- The part closes the outer side of a track unit, below a sheet-steel fender, and becomes one weldment with it.
- Coordinates: y toward the tail, z above ground. The fender's top is 2 mm sheet with the outer profile (507, 233), (68, 412), (-505, 306), (-539, 278), (-555, 238).
- The fender's edge lies 431 mm from the vehicle's centre line. The skirt's outer face must lie at 450, with no sharp edge between the two.
- Bolt heads behind it reach out to 441.5 mm.
- Three channels, 64 mm wide, are welded to its inner face near y = -242, -12 and 236. They hang it on the track frame.
- Lower edge: between 60 and 100 mm above ground.
- Loads: knocks, mud and water spray; radiant heat.
- 60 a year.

Sixty large, flat covers a year call for laser and press brake, not a press tool. I use DC01, 2 mm thick like the fender, which folds cleanly and welds to it without burning through. The three channels stiffen it, so it needs no ribs.

- **Upper edge:** the step of 19 to the fender becomes a 45° chamfer. Each of the four upper edges has its own flange, folded inward to meet the fender's edge. The flanges also stiffen the sheet.
- **Corners:** each flange stops 1 short at both ends and is mitred, so neighbours don't meet when they are folded.
- **Lower edge:** it runs from 71 above ground in front to 85 behind, with 25 radii so that it doesn't snag.
- **Depth:** the inner face lies at 448, 6.5 clear of the bolt heads.
- A ring of ten cut-outs, 102 across, lies near the front.

CAD program (CadQuery, mm):

```python
"""Left skirt. Here x points to the tail, y is the height above ground (the brief's y and z), and z points outward.
Its outer face lies on z = 0, which is 450 from the vehicle's centre line; the chamfer is a flange on each of its upper edges."""

import math
import cadquery as cq

HALF = 235
SKIN, SKIRT_X, TOP_W = 2, 450, 196
FENDER = [(507, 233), (68, 412), (-505, 306), (-539, 278), (-555, 238)]  # the round nose is folded in two
CHAMFER = SKIRT_X - HALF - TOP_W - SKIN / math.sqrt(2)
SKIRT_HEM = [(-397, 71, 25), (432, 85, 25)]
ROSE_AT, ROSE_D, ROSE_SPOKES = (-387, 209), 102, 10
Z = cq.Vector(0, 0, 1)


def beside(points, by):
    """The line that runs at a distance to the left of a line of corners."""
    normals = [Z.cross((cq.Vector(*b) - cq.Vector(*a)).normalized()) for a, b in zip(points, points[1:])]
    shifts = [(a + b) * (1 / (1 + a.dot(b))) for a, b in zip(normals[:1] + normals, normals + normals[-1:])]
    return [(x + by * s.x, y + by * s.y) for (x, y), s in zip(points, shifts)]


def between_spokes(inner, outer, count, spoke, corner):
    return (
        cq.Sketch()
        .circle(outer)
        .circle(inner, mode="s")
        .parray(outer / 2, 0, 360, count)
        .rect(outer + 2, spoke, mode="s")
        .reset()
        .vertices()
        .fillet(corner)
    )


setback = 2 * SKIN * math.tan(math.radians(22.5))
root, tip = beside(FENDER, CHAMFER + setback), beside(FENDER, SKIN / math.sqrt(2))
width = CHAMFER * math.sqrt(2)

skirt = cq.Workplane("XY").polyline(root + [p[:2] for p in SKIRT_HEM]).close().extrude(-SKIN)
for x, y, r in SKIRT_HEM:
    skirt = skirt.edges("|Z").edges(cq.selectors.NearestToPointSelector((x, y, -SKIN / 2))).fillet(r)

# the first spoke points up
rose = cq.Plane(origin=(*ROSE_AT, 0), xDir=(0, 1, 0), normal=(0, 0, 1))
windows = between_spokes(13, ROSE_D / 2, ROSE_SPOKES, 5, 1)
skirt = skirt.cut(cq.Workplane(rose).placeSketch(windows).extrude(-SKIN))
skirt = skirt.cut(cq.Workplane(rose).circle(7 / 2).extrude(-SKIN))

for a, b, c, d in zip(root, root[1:], tip, tip[1:]):
    start = cq.Vector(*a)
    along, length = (cq.Vector(*b) - start).normalized(), math.dist(a, b)
    out = along.cross(Z)
    bend = (
        cq.Workplane(cq.Plane(origin=start, xDir=along, normal=out))
        .moveTo(length / 2, -SKIN / 2)
        .rect(length - 2, SKIN)
        .revolve(45, (0, -2 * SKIN), (1, -2 * SKIN))
    )
    rise = (out - Z).normalized()
    near, far = (cq.Vector(*c) - start).dot(along), (cq.Vector(*d) - start).dot(along)
    flange = (
        cq.Workplane(cq.Plane(origin=start + out * setback, xDir=along, normal=along.cross(rise)))
        .polyline([(1, setback), (length - 1, setback), (far - 1, width), (near + 1, width)])
        .close()
        .extrude(SKIN)
    )
    skirt = skirt.union(bend).union(flange)

result = skirt
```
